Fourteen arc magnets of alternating polarity need a ring round them that closes their magnetic circuit and carries them at 2,600 rpm. They are 5.6 mm wide, measure 32.26 mm over their backs and lie from 5.3 to 10.3 mm ahead of the motor's rear face. The ring is glued on an aluminium cap, whose 32.26 mm spigot runs from 9.4 to 11.6 mm, is notched for the magnets' front ends and ends at a 34.5 mm flange. A fixed rim, also 34.5 mm across, ends at 2.5 mm and mustn't be touched; a fixed board 30.6 mm across lies just ahead of it. The wheel around it has a 45 mm bore. Peak torque is 0.075 N m, the air is dry, and 5,000 are needed a year.

The ring has to conduct flux, so it is mild steel. I turn and bore it from tube in one chucking, which wastes little metal and keeps the wall even.

One straight 32.3 mm bore serves both magnets and spigot, with 0.02 mm of glue all round. The outside is 34.5 mm, flush with the cap's flange, which leaves a 1.1 mm wall. Half of each magnet's flux, 2.8 mm wide, turns into that wall. At about 0.75 T in the magnet it reaches 1.9 T if it stays beside the 5 mm magnets, and 1.1 T if it spreads over the full 8.6 mm length. The extra length therefore helps, and the real value is to be tested.

The rear end stops at 3 mm, 0.5 mm short of the fixed rim, and covers the windings from the side. Both mouths of the bore have a 0.3 mm chamfer to lead in cap and magnets. The outside is coated black against rust.

The model, in build123d:

```python
"""Rotor yoke."""

from build123d import *

LEAD_IN = 0.3
MOTOR_D = 34.5
YOKE_Z, YOKE_TOP, YOKE_BORE = 3, 11.6, 32.3
UP = (Align.CENTER, Align.CENTER, Align.MIN)


def circle_at(part, d, z):
    """The circular edges of that diameter at that height."""
    return [e for e in part.edges().filter_by(GeomType.CIRCLE) if abs(e.radius - d / 2) < 1e-4 and abs(e.arc_center.Z - z) < 1e-4]


with BuildPart() as yoke:
    with Locations((0, 0, YOKE_Z)):
        Cylinder(MOTOR_D / 2, YOKE_TOP - YOKE_Z, align=UP)
    Hole(YOKE_BORE / 2)
    chamfer(circle_at(yoke, YOKE_BORE, YOKE_TOP) + circle_at(yoke, YOKE_BORE, YOKE_Z), LEAD_IN)

result = yoke.part
```
